A 150 g battery is strapped to the flat roof of a quadcopter and must not slide when the craft flips or brakes; in a pull-up it presses with 9 N. Design the pad between them, 500 a year. It stays on the roof when the battery is changed.

Positions are in mm from the middle of the flight controller's four studs, which lies on the craft's centreline, 9.5 ahead of the middle of the rotors; x forward. The roof is about 27 wide and ends at x = -65.6. Four screw heads stand on it, 4.7 in diameter and 1.4 high, at (-21.25, ±10.5) and (-62.5, ±10). The battery must not touch them. A camera mount begins at x = 19.

The roof has openings on both sides of its centreline, from 2 to 9.3 out, four a side, at x = -56 to -42, -43 to -25, -21 to -3 and 1 to 16. A slanting bar parts the first two. Leave them open.

Grip and height are the two jobs. Chloroprene rubber grips the battery's wrap and stands weather. The pad is 1.8 mm thick with studs of 0.4 mm, so the battery rests 2.2 mm above the roof, 0.8 mm over the screw heads. Even with the studs pressed flat, 0.4 mm remains.

The studs taper from 1.5 to 0.8 mm and stand on a diagonal grid, 1.8 mm from neighbour to neighbour. They bite into a soft wrap and leave channels for dust.

The outline uses the room there is: from x = -59.8, just ahead of the rear screw heads, to 18.9, just behind the camera mount. At the middle screws it is notched with a 2.5 mm radius round the 4.7 mm heads. The roof's openings are repeated in the pad. A flat two-plate mould gives outline and studs in one pressing, and an adhesive back holds the pad to the roof.

The part in CadQuery (millimetres):

```python
"""Battery pad. Self-adhesive, with the top plate's windows and a diagonal grid of studs."""

import cadquery as cq

WINDOW_R = 1.1
MID_POST = (-21.25, 10.5)
TOP_WINDOWS = [[(-56.4, 8.3), (-55, 2), (-42.4, 2), (-49.6, 8.3)],
               [(-43, 8.7), (-35.4, 2), (-32.9, 2), (-24.6, 9.3)],
               [(-21.2, 2), (-2.8, 2), (-6.5, 9.2), (-13.5, 9.2)],
               [(0.9, 9.2), (4.8, 2), (12.6, 2), (15.6, 9.2)]]
PAD_T = 1.8
PAD_EDGE = [(15, 0.8), (19.1, 9.2), (16, 13.3), (-15, 13.3), (MID_POST[0], 6.9, 2.5), (-27.6, 13.3), (-59.8, 12.2, 0.6), (-59.6, 7), (-58, 1.5)]
PAD_STUD_PITCH = 2.6
PAD_STUD_MARGIN = 0.15
PAD_STUD_D, PAD_STUD_TOP_D, PAD_STUD_H = 1.5, 0.8, 0.4


def mirrored(corners):
    """The same corners on the right side, in the opposite order."""
    return [(x, -y, *radius) for x, y, *radius in reversed(corners)]


def both_sides(*points):
    return [(x, side * y) for x, y in points for side in (1, -1)]


def rounded(corners, radius):
    """A sketch through the corners, each rounded by its own radius or by the general one."""
    points = [corner[:2] for corner in corners]
    sketch = cq.Sketch().polygon(points + points[:1])
    for x, y, *own in corners:
        corner = cq.selectors.NearestToPointSelector((x, y, 0))
        sketch = sketch.vertices(corner).fillet(own[0] if own else radius).reset()
    return sketch


def symmetric(half, radius):
    return rounded(half + mirrored(half), radius)


def window_pairs(*windows):
    return [rounded(corners, WINDOW_R) for window in windows for corners in (window, mirrored(window))]


def plan(height):
    """The pad's outline less its windows, extruded to a height."""
    windows = cq.Workplane("XY").placeSketch(*window_pairs(*TOP_WINDOWS)).extrude(height)
    return cq.Workplane("XY").placeSketch(symmetric(PAD_EDGE, WINDOW_R)).extrude(height).cut(windows)


pad = plan(PAD_T)
solid, face, step = pad.solids().val(), pad.faces("<Z").val(), PAD_STUD_PITCH / 2
edges, box = cq.Compound.makeCompound(face.Wires()), face.BoundingBox()
grid = [(i * step, j * step) for i in range(int(box.xmin / step), int(box.xmax / step) + 1)
        for j in range(int(box.ymax / step) + 1) if (i + j) % 2 == 0]
studs = [(x, y) for x, y in grid if solid.isInside(cq.Vector(x, y, PAD_T / 2))
         and edges.distance(cq.Vertex.makeVertex(x, y, 0)) > PAD_STUD_MARGIN]
stud = cq.Solid.makeCone(PAD_STUD_D / 2, PAD_STUD_TOP_D / 2, PAD_STUD_H, pnt=cq.Vector(0, 0, PAD_T))
pad = pad.union(
    cq.Workplane("XY")
    .pushPoints(sorted(set(both_sides(*studs))))
    .eachpoint(lambda loc: stud.moved(loc), useLocalCoordinates=True)
)

result = pad.intersect(plan(2 * PAD_T))
```
